Design the fixed half of the hinge on which a drone's arm folds. Datum: the upright hinge pin at mid-height; x runs outboard along the arm, y to the side it folds to.

- Root tube: 63 mm outside, axis at y = -42, ending at x = -38, with an upright 6.1 mm hole at x = -152. Cables run through it into the arm.
- Moving half: a tongue 50 mm high round the pin, and a ring of 72 mm outside diameter that butts at x = -20. It folds through 135°.
- Pin: shoulder screw, 16 mm, shoulder 80 mm long.
- Latch lever: turns with an 8 mm pin at (-40, -88), which is pressed into its cheeks; these are 56 mm apart inside. Shut, its web lies at y = -99 and needs a stop.

At full thrust the arm lifts with 955 N m, which puts about 13 kN each on hinge pin and latch pin. Spray and dust get everywhere. Four per aircraft, 1,200 a year.

Tube ring, ears and latch lugs share one cross-section, so I saw the blank from a 6061-T6 profile and mill the plan shape out of it. Pin holes are drilled and reamed in line.

The ears fill the pin's 80 mm shoulder: 14.7 mm each, with a slot of 50.6 mm for the tongue. If the lower ear takes all 13 kN, the metal beside the hole sees 13,000 / ((30 - 16) × 14.7) = 63 MPa. Each latch lug is 10 mm thick and bears 6,500 / (8 × 10) = 81 MPa.

The tube is bonded in a 63.3 mm bore for 130 mm, up to a shoulder at x = -38, and cross-bolted through its own hole. Beyond the shoulder the bore narrows to 61.5 mm, with its edge broken for the cables. The ears run back into the ring in wide curves, and the lugs reach out to y = -99, where they stop the lever.

The part in FreeCAD (millimetres):

```python
"""Hinge fork."""

from math import sin, tan

import FreeCAD as App
import Part
from FreeCAD import Vector

TUBE_SEAT = 63.3
SEAT_RAW = 61.5
LEAD_IN = 1
CROSS_FIT = 6.1
HINGE_OFFSET = 42
RING_R = 36
BUTT = -20
EAR_R = 15
EAR_OUT = 40
TONGUE_HALF = 25
EAR_PLAY = 0.3
PIN_D = 16
FORK_END = -168
FORK_BOLT = -152
ROOT_END = -38
LATCH_Y = -88
PIVOT_X = -40
PIVOT_D = 8
LEVER_WEB_Y = -99
LUG_IN = 17.5
LUG_OUT = 27.5
RING_SIDE = -HINGE_OFFSET - RING_R
TIGHT = 0.03     # the latch pin turns in the lugs, so their hole is reamed this much over size
X = Vector(1, 0, 0)
Z = Vector(0, 0, 1)
BOTH = (-1, 1)


def outline(corners):
    """A polygon; a third number rounds that corner."""
    points = [Vector(c[0], c[1], 0) for c in corners]
    runs = []
    for k, (corner, at) in enumerate(zip(corners, points)):
        r = sum(corner[2:])
        if not r:
            runs.append([at])
            continue
        back = (points[k - 1] - at).normalize()
        ahead = (points[(k + 1) % len(points)] - at).normalize()
        half = back.getAngle(ahead) / 2
        middle = (back + ahead).normalize()
        runs.append([at + back * (r / tan(half)),
                     at + middle * (r * (1 / sin(half) - 1)),
                     at + ahead * (r / tan(half))])
    edges = []
    for run, following in zip(runs, runs[1:] + runs[:1]):
        if len(run) > 1:
            edges.append(Part.Arc(*run).toShape())
        edges.append(Part.LineSegment(run[-1], following[0]).toShape())
    return Part.Face(Part.Wire(edges))


def prism(corners, reach):
    """An outline extruded by reach to both sides of the XY plane."""
    return outline(corners).translated(Z * -reach).extrude(Z * (2 * reach))


def block(x0, x1, y0, y1, z0, z1):
    return Part.makeBox(abs(x1 - x0), abs(y1 - y0), abs(z1 - z0),
                        Vector(min(x0, x1), min(y0, y1), min(z0, z1)))


def cross_hole(x, y, d, reach=60):
    return Part.makeCylinder(d / 2, 2 * reach, Vector(x, y, -reach), Z)


def lead_in(at, way, d):
    """Chamfers the mouth of a bore."""
    return Part.makeCone(d / 2 + LEAD_IN, d / 2, LEAD_IN, at, way)


inner, slot = RING_R - HINGE_OFFSET, TONGUE_HALF + EAR_PLAY
mouth = Vector(FORK_END, -HINGE_OFFSET, 0)
butt = Vector(BUTT, -HINGE_OFFSET, 0)

# In plan: the ears taper back into the ring, and the latch lugs stand out of it; they stop the shut lever.
plan = prism([(FORK_END, inner), (FORK_END, RING_SIDE), (PIVOT_X - 7.5, RING_SIDE, 6.5),
              (PIVOT_X - 7.5, LATCH_Y - 7, 7), (PIVOT_X + 10, LEVER_WEB_Y, 6),
              (BUTT, LEVER_WEB_Y, 1), (BUTT, -EAR_R), (EAR_R, -EAR_R, EAR_R - 0.1),
              (EAR_R, EAR_R, EAR_R - 0.1), (BUTT, EAR_R, 40), (FORK_BOLT, inner, 40)], 60)
plates = []
for level in BOTH:
    ear = block(FORK_END - 1, EAR_R + 1, -HINGE_OFFSET - 10, EAR_R + 1, level * slot, level * (EAR_OUT + 0.5))
    lug = block(FORK_END - 1, EAR_R + 1, LEVER_WEB_Y - 1, -HINGE_OFFSET - 10, level * LUG_IN, level * LUG_OUT)
    plates += [ear.common(plan), lug.common(plan)]

ring = Part.makeCylinder(RING_R, BUTT - FORK_END, mouth, X)
part = ring.fuse(plates).removeSplitter()
part = part.cut(Part.makeCylinder(SEAT_RAW / 2, BUTT - FORK_END, mouth, X))

# The ears thin down to the ring towards the fork end.
for level in BOTH:
    relief = prism([(40, level * EAR_OUT), (BUTT - 15, level * EAR_OUT, 60),
                    (FORK_BOLT + 20, level * RING_R, 60), (FORK_END - 5, level * RING_R),
                    (FORK_END - 5, level * 60), (40, level * 60)], 120)
    part = part.cut(relief.rotated(Vector(0, 0, 0), X, 90))

part = part.cut(cross_hole(0, 0, PIN_D))
part = part.cut(cross_hole(PIVOT_X, LATCH_Y, PIVOT_D + TIGHT))
part = part.cut(cross_hole(FORK_BOLT, -HINGE_OFFSET, CROSS_FIT))

# Bored to a shoulder that stops the tube; the far edge is broken for the leads.
part = part.cut(Part.makeCylinder(TUBE_SEAT / 2, ROOT_END - FORK_END, mouth, X))
part = part.cut(lead_in(mouth, X, TUBE_SEAT))
part = part.cut(lead_in(butt, X * -1, SEAT_RAW))

result = part.removeSplitter()
Part.show(result)
```
